The cross beam of our gantry is a welded steel box, 200 deep along the travel, with corners of radius 8 and walls of 4. It has to be bolted down at each end, be adjustable once for squareness, and then always come back to the same place. I need the piece under the beam that makes this possible: two per machine, 120 a year.

It lands on the upright's top plate, 150 across the machine by 180 along the travel. From that plate's centre, with x outward and y along the travel, M10 screws come up through 14 mm holes at x = -55 and 38, y = ±70. Two 8 mm dowels are at x = -10, y = ±70. There is no access from above or from inside the beam.

Each end carries about 1 kN downward, and up to 1,700 N along the travel when the drive pushes hardest.

With no access from above, the threads must be in this piece. A 4 mm beam wall can't hold M10, so a plate is welded under it: S235, 150 x 180 x 12. That thickness gives M10 more than one diameter of thread. The 180 fits on the beam's flat underside, which is 200 - 2 x 8 = 184 wide, and the weld runs along the edges.

Welding pulls the plate out of true, so it is laser-cut with some stock and faced after welding. The four M10 holes are tapped right through before welding: afterwards the beam's wall closes them, and a tap's lead would leave the last 3 mm or so without full thread. Once the plate is faced, a tap is run in again to clear them.

The 14 mm holes below let the beam shift about 2 mm each way while it is squared. Then the dowel holes are reamed with the plate below, at 7.98 here, so that the pins stay in this plate when the beam is lifted off. If the dowels alone took the 1,700 N, each would see 850 / 50 = 17 MPa in shear.

The model, in OpenSCAD:

```openscad
// Beam foot.

$fn = 96;
eps = 0.01;

DOWEL_FITS = [7.98, 8.02];  // reamed tight and sliding for an 8 mm dowel
CAP_PLATE = [150, 180];
CAP_T = 12;
CAP_SCREWS = [for (x = [-55, 38], y = [-70, 70]) [x, y]];
CAP_DOWELS = [[-10, -70], [-10, 70]];

module holes(points, d, depth) {
    for (p = points)
        translate([p[0], p[1], -eps])
            cylinder(d = d, h = depth + 2 * eps);
}

// Flat bar along x, with patterns [points, diameter] of through holes.
module make_flat(length, width, t, patterns) {
    difference() {
        translate([-length / 2, -width / 2, 0])
            cube([length, width, t]);
        for (pattern = patterns)
            holes(pattern[0], pattern[1], t);
    }
}

make_flat(CAP_PLATE[0], CAP_PLATE[1], CAP_T, [[CAP_SCREWS, 10], [CAP_DOWELS, DOWEL_FITS[0]]]);
```
